This part cools a fanless servo drive and is its chassis. Millimetres: x right from the cover's left face, y rearward from its front, z up from its underside.

- 26 W in 40 °C air; below 85 °C beside the module.
- Power module, rectifier and thermistor lie at x = 19. M3 at (y, z): (71.85, 60.35), (71.85, 99.65), (71, 33), (71, 113).
- Circuit board at x = 27 on M3 standoffs: (31, 12), (31, 122), (92, 12), (92, 122), (31, 167.5), (98, 167.5), (118, 12).
- Braking resistor outside, 28 x 67: M3 at (112, 49), (112, 132); 8 mm lead hole at (93.5, 27).
- Cover rests on the ends, z = 3 and 173: M3 at (x, y) (13, 45.4), (19.5, 129.4).
- Bracket feet, 45 wide, at z = 7 and 169: M3 at (30, 140.5), (60, 140.5).
- Two forward-facing M3 earth screws: x = -3.8, z = 16 and 25.5.
- Room: x from -15, y from 24 to 148.
- 20,000 a year.

Fins, base and the ribs that take the end screws all run along z, so one extruded section in 6063 gives them together. It is sawn to 170 mm, then milled, drilled and tapped.

Six fins at 8 mm pitch reach x = -7; three are 14 mm high and three 19. With the base and the front and rear walls there is about 0.1 m² of surface, inside and out. At an assumed 8 W/m²K, 26 W raises it 33 K, to about 73 °C.

The base is 5 mm thick. An extruded face isn't flat enough for a power module, so a land 18 mm wide stands 2 mm above it and is milled to x = 19.

The front fin is 4.5 mm thick, enough to hold the earth threads. Both ends are milled 4 mm lower at the rear, which seats the brackets' feet below the cover's rims.

Clear anodising helps the sink radiate. Threads and earth seats are masked, since the film insulates.

The model, in FreeCAD:

```python
"""Heat sink."""

import math
import FreeCAD as App
import Part
from FreeCAD import Vector

WIDTH = 70
HEIGHT = 176
SIDE_WALL = 3  # thickness of the cover's top and bottom walls where they rest on the sink's ends
SINK_Z0, SINK_Z1 = SIDE_WALL, HEIGHT - SIDE_WALL
SINK_FRONT, SINK_BACK, FIN_TIP = 25, 146.8, -7
BASE_T, BASE_X, NOSE_BASE_X, BASE_JOG = 5, 12, 7, (50, 57)
FRONT_FIN_T, FIN_Y, FIN_PITCH, FINS, FIN_ROOT, FIN_EDGE = 4.5, 35, 8, 6, 2.2, 1.5
STUB_FIN = (3, 85)
BACK_T, BACK_END = 3, 66
SCREW_PORT_D = 7
COVER_SCREWS = [(13, 45.4), (19.5, 129.4)]
BRACKET_SCREWS, BRACKET_STEP, STEP_FROM = [(30, 140.5), (60, 140.5)], 4, (22, 135)
END_TAP_DEPTH = 8
EARTH_X, EARTH_ZS = -3.8, (16, 25.5)
SINK_FACE = BASE_X + BASE_T
SEAT_Y, SEAT_W, SEAT_H = 71, 18, 2  # a land for module, rectifier and thermistor, milled flat
SEAT_X = SINK_FACE + SEAT_H
RESISTOR_AT = (112, 90.5)
RESISTOR_PITCH = 83
RESISTOR_SCREWS = [(RESISTOR_AT[0], RESISTOR_AT[1] + s * RESISTOR_PITCH / 2) for s in (-1, 1)]
WIRE_HOLE_AT, WIRE_HOLE_D = (93.5, 27), 8
STACK_POSTS = [(31, 12), (31, 122), (92, 12), (92, 122)]
LONE_POSTS = [(31, 167.5), (98, 167.5), (118, 12)]
MODULE_AT = (SEAT_Y, 80)
RECTIFIER_AT = (SEAT_Y, 33)
THERMISTOR_AT = (SEAT_Y, 113)
MODULE_SCREW_PITCH = 39.3
MODULE_SCREW_OFF = 0.85
MODULE_SCREWS = [(MODULE_AT[0] + MODULE_SCREW_OFF, MODULE_AT[1] + s * MODULE_SCREW_PITCH / 2) for s in (-1, 1)]


def tan(degrees):
    return math.tan(math.radians(degrees))


def corners_of(points):
    """For each corner (u, v) or (u, v, radius) of a closed outline: where its round starts, its middle, and where it ends."""
    spots, rounds = [Vector(p[0], p[1], 0) for p in points], []
    for before, here, after, p in zip(spots[-1:] + spots, spots, spots[1:] + spots[:1], points):
        a, b, radius = (before - here).normalize(), (after - here).normalize(), p[2] if len(p) > 2 else 0
        half = a.getAngle(b) / 2
        reach, rise = radius / math.tan(half), radius / math.sin(half) - radius
        rounds.append((here + a * reach, here + (a + b).normalize() * rise if radius else here, here + b * reach))
    return rounds


def outline(points):
    """A face through corners (u, v) or (u, v, radius)."""
    rounds, edges = corners_of(points), []
    for (start, middle, end), following in zip(rounds, rounds[1:] + rounds[:1]):
        if start != end:
            edges.append(Part.Arc(start, middle, end).toShape())
        edges.append(Part.LineSegment(end, following[0]).toShape())
    return Part.Face(Part.Wire(edges))


def drill_depth(pitch, depth):
    """Depth of the full-size core hole under a blind thread."""
    return depth + 2.5 * pitch


def tapped(d, pitch, depth):
    """A blind tapped hole down from z = 0, with its core hole and drill point."""
    core, deep = (d - pitch) / 2, drill_depth(pitch, depth)
    down = Vector(0, 0, -1)
    hole = Part.makeCylinder(d / 2, depth, Vector(0, 0, 0), down)
    hole = hole.fuse(Part.makeCylinder(core, deep, Vector(0, 0, 0), down))
    hole = hole.fuse(Part.makeCone(core, 0, core * tan(20), Vector(0, 0, -deep), down))
    return hole.removeSplitter()


def sink_outline(stock=0):
    """The extruded section, clockwise from the front fin's tip; stock is left on the land for milling."""
    face, nose_face = SINK_FACE, NOSE_BASE_X + BASE_T
    root_x = lambda y: NOSE_BASE_X + (BASE_X - NOSE_BASE_X) * min(max((y - BASE_JOG[0] - 3) / 4, 0), 1)

    def fin(tip, y):
        a, b = y - FIN_ROOT / 2, y + FIN_ROOT / 2
        return [(root_x(y), a, 0.8), (tip, y - FIN_EDGE / 2, 0.6), (tip, y + FIN_EDGE / 2, 0.6), (root_x(y), b, 0.8)]

    fins = [p for k in range(FINS) for p in fin(FIN_TIP, FIN_Y + k * FIN_PITCH) + ([(NOSE_BASE_X, BASE_JOG[0] + 3), (BASE_X, BASE_JOG[1])] if k == 2 else [])]
    r, back = SCREW_PORT_D / 2, SINK_BACK - BACK_T
    rear_ports = [p for x, y in BRACKET_SCREWS[::-1] for p in ((x + r, back, 0.8), (x + r, y - r, r - 0.5), (x - r, y - r, r - 0.5), (x - r, back, 0.8))]
    side_port = lambda x, y, wall: [(wall, y + r, 0.8), (x + r, y + r, r - 1.5), (x + r, y - r, r - 1.5), (wall, y - r, 0.8)]
    land = [(face, SEAT_Y + SEAT_W / 2, 0.8), (SEAT_X + stock, SEAT_Y + SEAT_W / 2), (SEAT_X + stock, SEAT_Y - SEAT_W / 2), (face, SEAT_Y - SEAT_W / 2, 0.8)]
    return [(FIN_TIP, SINK_FRONT, 0.5), (FIN_TIP, SINK_FRONT + FRONT_FIN_T, 0.5), (NOSE_BASE_X, SINK_FRONT + FRONT_FIN_T, 0.8), *fins, *fin(*STUB_FIN),
            (BASE_X, back, 1.5), (FIN_TIP, back, 0.6), (FIN_TIP, SINK_BACK, 0.6), (BACK_END, SINK_BACK, 0.6), (BACK_END, back, 0.6), *rear_ports,
            (face, back, 1.5), *side_port(*COVER_SCREWS[1], face), *land, (face, COVER_SCREWS[0][1] - r, 2), (nose_face, COVER_SCREWS[0][1] - r, 0.8), (nose_face, SINK_FRONT, 0.5)]


SINK_TAPS, SEAT_TAPS = [*STACK_POSTS, *LONE_POSTS, *RESISTOR_SCREWS], [RECTIFIER_AT, *MODULE_SCREWS, THERMISTOR_AT]
SINK_ENDS = [(SINK_Z1, 1), (SINK_Z0, -1)]

thread = tapped(3, 0.5, END_TAP_DEPTH)
sink = outline(sink_outline()).extrude(Vector(0, 0, SINK_Z1 - SINK_Z0))
sink.translate(Vector(0, 0, SINK_Z0))
for z, way in SINK_ENDS:
    step = z - way * BRACKET_STEP
    sink = sink.cut(Part.makeBox(WIDTH, WIDTH, 2 * BRACKET_STEP, Vector(*STEP_FROM, z - BRACKET_STEP)))
    turn = App.Rotation(Vector(1, 0, 0), 0 if way > 0 else 180)
    for at in [(*p, z) for p in COVER_SCREWS] + [(*p, step) for p in BRACKET_SCREWS]:
        sink = sink.cut(thread.transformed(App.Placement(Vector(*at), turn).toMatrix()))
for y, z in SINK_TAPS + SEAT_TAPS:
    sink = sink.cut(Part.makeCylinder(3 / 2, SEAT_X, Vector(0, y, z), Vector(1, 0, 0)))
sink = sink.cut(Part.makeCylinder(WIRE_HOLE_D / 2, SEAT_X, Vector(0, *WIRE_HOLE_AT), Vector(1, 0, 0)))
for z in EARTH_ZS:
    sink = sink.cut(Part.makeCylinder(3 / 2, FRONT_FIN_T, Vector(EARTH_X, SINK_FRONT, z), Vector(0, 1, 0)))

result = sink.removeSplitter()
Part.show(result)
```
